In each of a surge protector's four plug-in cartridges, a sprung pin holds back a lever in the base until either of two disconnectors trips, when it must draw forward 2.6 mm; unplugged, it may come out 1 mm further. In millimetres from the fixed seat of its spring (3.8 across and 12 long at 0.7 N, 1.0 N when drawn), the lever's face lies 23.3 behind, from 1.1 left to 1.4 right, and two 2 mm pegs, reaching from 0.3 left to 2 right, stand 8.1 ahead, 2.3 above and below, each moving 6 outwards with about 0.7 N to spare. The seat is 1.2 thick and 3.9 high, in a room from 2.5 left to 2.7 right, and the way out passes a 3 high notch in a live blade, a 2.4 high slot between walls 0.2 left and 3 right, then a 3.2 high slot reaching 1.9 right, 20.5 behind; 240,000 a year, −25 to +70 °C.

The pegs move up or down but the pin must move forward, so its head is an arrow with two barbs sloping back past the pegs. A slope of 0.6 and 1 mm of slack give 6 × 0.6 − 1 = 2.6 mm. The barbs move away from the peg that has not tripped, so either one works alone.

Behind the head, a frame encloses the spring and its seat. It is 4.2 mm high inside, so it slides on the 3.9 mm seat, and its front wall meets the seat after 1 mm, which keeps the pin in when unplugged.

The stem is 2 mm high and clears the live blade by 0.5 mm above and below. It is 2.9 mm wide where the right-hand wall guides it and 1.5 mm where it enters the base.

PA6 V0 insulates the lever from the blade. The pin is injection moulded in one piece, with the tool opening across it.

A tripping peg needs 1.0 N × 0.6 = 0.6 N before friction. With a friction coefficient of 0.2 it needs 1.0 N × (0.6 + 0.2) / (1 − 0.6 × 0.2) = 0.9 N, which is 0.2 N more than the 0.7 N available, so with that spring the pin can stall short of its 2.6 mm. The spring's designer is therefore asked for a softer one, 0.5 N when drawn (0.25 mm wire, 16 coils, 20 mm free). It is still 3.8 mm across and 12 mm long when fitted, so the frame suits it. The peg then needs 0.5 N × (0.6 + 0.2) / (1 − 0.6 × 0.2) = 0.45 N, which is 0.25 N less than it has, and 0.4 N is left to hold back the lever. The lever presses a microswitch 8.7 mm from its axle and meets the pin at 31 mm, so the switch gets 0.4 N × 31 / 8.7 = 1.4 N. Ordinary switches of its size can need 1.5 N, so the signal board's designer is asked for a light one of at most 0.75 N, which must be fitted with the softer spring; this is to be tested.

The part in FreeCAD (millimetres):

```python
"""Signal pin: x to the right, y to the rear, z up.

The fixed seat of its spring, the brief's datum, is at x = 4.875, y = -33.5, z = 0.
"""

import math

import FreeCAD as App
import Part
from FreeCAD import Vector

DRAFT = 0.6
PLAY = 0.2
HOOD_W = 17.6
HOOD_WALL = 0.9
PLATE_Y = (-14.6, -13.2)
SLIDER_X = (2.5, 7.25)
CAM_Y = -44.55
CAM_Z = 9.4
CAM_SLOPE = 0.6
PIN_X, PIN_W, PIN_END, PIN_SEAT, PIN_SPARE = (4.8, 6.3), 2, -10.2, -33.5, 1
SIGNAL_SPRING = (0.25, 3.8, 16, 20, 12)  # wire, outside diameter, active coils, free length, fitted length; 0.5 N when drawn


def flip(outline, way=-1):
    return [(u, way * v) for u, v in outline]


def prism(points, direction):
    """Extrudes a closed outline of 3D points."""
    return Part.Face(Part.makePolygon(points + points[:1])).extrude(direction)


def block(y0, y1, z, start, end, taper=DRAFT):
    """A block from y0 to y1 and -z to z at x = start; it narrows by the draft towards x = end."""
    inset = abs(end - start) * math.tan(math.radians(taper))
    (x0, i0), (x1, i1) = sorted([(start, 0), (end, inset)])
    wedge = Part.makeWedge(-z + i0, x0, y0 + i0, y0 + i1, -z + i1,
                           z - i0, x1, y1 - i0, y1 - i1, z - i1)
    # The wedge tapers along its y: turn y to x, z to y and x to z
    wedge.rotate(Vector(0, 0, 0), Vector(1, 1, 1), 240)
    return wedge


# It rests on the lever with travel to spare; the peg of either slider draws it in by a barb of its head
front, rear = PIN_SEAT - 1.2 - PIN_SPARE, PIN_SEAT + SIGNAL_SPRING[-1]
tip = CAM_Y + CAM_SLOPE * (CAM_Z - PIN_W / 2)
barb = [(CAM_Y - 1.5, 3.2), (tip - 1.4, CAM_Z), (tip, CAM_Z), (CAM_Y, PIN_W / 2), (front - 0.6, PIN_W / 2)]
runner, shoulder = HOOD_W / 2 - HOOD_WALL - PLAY, PLATE_Y[1] - PIN_SPARE - PLAY  # the hood's wall guides the stem
stem = [(PIN_X[0], rear + 0.6), (PIN_X[1], rear + 0.6), (runner, rear + 3), (runner, shoulder), (PIN_X[1], shoulder),
        (PIN_X[1], PIN_END - 1), (PIN_X[1] - 0.5, PIN_END), (PIN_X[0], PIN_END)]

pin = prism([Vector(PIN_X[0], y, z) for y, z in barb + flip(barb)[::-1]], Vector(SLIDER_X[1] - PIN_X[0], 0, 0))
for x in SLIDER_X:
    pin = pin.fuse(block(front - 1.2, rear + 1.2, 3.2, PIN_X[0], x))
    pin = pin.cut(block(front, rear, 2.1, PIN_X[0], x, -DRAFT))
pin = pin.fuse(prism([Vector(x, y, -PIN_W / 2) for x, y in stem], Vector(0, 0, PIN_W)))

result = pin.removeSplitter()
Part.show(result)
```
